- Floor under an excavator's cab, above the hydraulic valves, which must stay accessible; 600 a year.
- Datum: x, y from the slewing axis (front and left negative), mm.
- Support at z 1,027: the rim of a curved skirt on the front and left, and six 36 mm posts with M12 threads at (−310, −290 and −960), (−100, −232 and −1,018), (615, −400 and −850). The cab's bolts pass through into them.
- Seat base: M8 at x 115 and 560, y −475 and −775.
- Four pedal and lever valves at (−265, −593 and −657), (−262, −403 and −847), each with M8 screws 45 mm before and behind and a hose below.
- Console hoses at (260, −465 and −785), in 60 mm grommets; a cable loom at (−140, −295), in a 30 mm grommet.
- Load: driver, seat and controls, 1.5 kN. Wet boots.

The valves below decide how it is held: the floor is not welded, and the cab's own bolts clamp it to the posts through six 13.5 mm holes. With the cab and bonnet off and the hoses and loom through it undone, it lifts away.

It is one flat S355 plate, 8 mm thick, laser cut and painted. The thickness gives the M8 screws one diameter of thread in the plate itself, so nobody has to hold nuts underneath. For strength I take a strip 450 mm wide over the longest span between neighbouring posts, 786 mm. The load of 1.5 kN in the middle makes 295 Nm, or 61 MPa.

The front and left edges follow the skirt, so the plate rests on its rim. The right edge is rounded to the cab's plan, and the rear edge runs in an arc up to about 100 mm behind it. Each control valve has a 30 mm hole for its hose between its two threads, and the loom has one too. The console hoses pass through two 60 mm holes.

Wet boots slip on plain paint, so the floor gets an anti-slip top coat with grit of about 0.5 mm wherever the driver treads. The faces under the cab, the seat base and the valves are masked and keep the plain paint: grit there would hold these parts off the plate, and its crushing would slacken their bolts.

The model, in OpenSCAD:

```openscad
// Floor.

$fn = 96;
ARC_STEP = 0.5;  // degrees per facet on the large arcs of the outline
eps = 0.1;

TAIL_R = 1120;
FRONT_X = -420;
FLOOR_T = 8;
CORNER_Y = -981;
CORNER = [-10, -450, 670];
LEFT_SKIRT = [[FRONT_X, CORNER_Y], CORNER, [0, 0, TAIL_R]];
CAB_Y = -625;
CAB_W = 780;
SIDE_C = [100, -180];
SIDE_R = 900;
CAB_HOLES = [for (p = [[-310, 335], [-100, 393], [615, 225]], s = [-1, 1]) [p.x, CAB_Y + s * p.y]];
LEAD_HOLE = 30;
HARNESS = [-140, CAB_Y + 330];
CONSOLE_HOLE = 60;
CONSOLE_LEADS = [[260, -160], [260, 160]];
STATION_HOLES = [for (x = [115, 560], y = [-150, 150]) [x, y]];
ROCKER_HOLES = [[-45, 0], [45, 0]];
ROCKERS = [[-265, CAB_Y - 32], [-265, CAB_Y + 32], [-262, CAB_Y + 222], [-262, CAB_Y - 222]];  // left and right track, and the pedals for swing and auxiliary oil

function polar(r, angle, about = [0, 0]) = [about.x + r * cos(angle), about.y + r * sin(angle)];

function bearing(a, b) = atan2(b.y - a.y, b.x - a.x);

function radius(node) = len(node) == 3 ? node[2] : 0;

// Direction of the straight from one node to the next.
function way(a, b) =
    bearing(a, b) - asin((radius(b) - radius(a)) / norm([b.x - a.x, b.y - a.y]));

// Closed lines and arcs through corners [x, y] and circles [x, y, r] that the outline wraps, from a corner on.
function outline(nodes) = [
    for (i = [0 : len(nodes) - 1])
        let (
            n = len(nodes),
            node = nodes[i],
            start = way(nodes[(i + n - 1) % n], node) - 90,
            end = way(node, nodes[(i + 1) % n]) - 90,
            sweep = ((end - start) % 360 + 360) % 360,
            steps = radius(node) > 0 ? ceil(sweep / ARC_STEP) : 0
        )
        for (k = [0 : steps])
            polar(radius(node), start + sweep * k / max(steps, 1), node)
];

// Flat plate that lies on z = 0. holes: [d, [centre, centre, ...]].
module slab(nodes, t, holes = []) {
    difference() {
        linear_extrude(t)
            polygon(outline(nodes));
        for (hole = holes, p = hole[1])
            translate([p.x, p.y, -eps])
                cylinder(d = hole[0], h = t + 2 * eps);
    }
}

nodes = [
    each LEFT_SKIRT,
    [520, CAB_Y, 308],
    [SIDE_C.x, 2 * CAB_Y - SIDE_C.y, SIDE_R],
    [FRONT_X, CAB_Y + CAB_W / 2 - 2]
];
holes = [
    [13.5, CAB_HOLES],
    [8, [
        for (p = STATION_HOLES) p + [0, CAB_Y],
        for (at = ROCKERS, p = ROCKER_HOLES) at + p
    ]],
    [LEAD_HOLE, [each ROCKERS, HARNESS]],
    [CONSOLE_HOLE, [for (p = CONSOLE_LEADS) p + [0, CAB_Y]]]
];

// Finish: paint, with an anti-slip top coat where the driver treads, but not under the cab, the seat base and the valves
slab(nodes, FLOOR_T, holes);
```
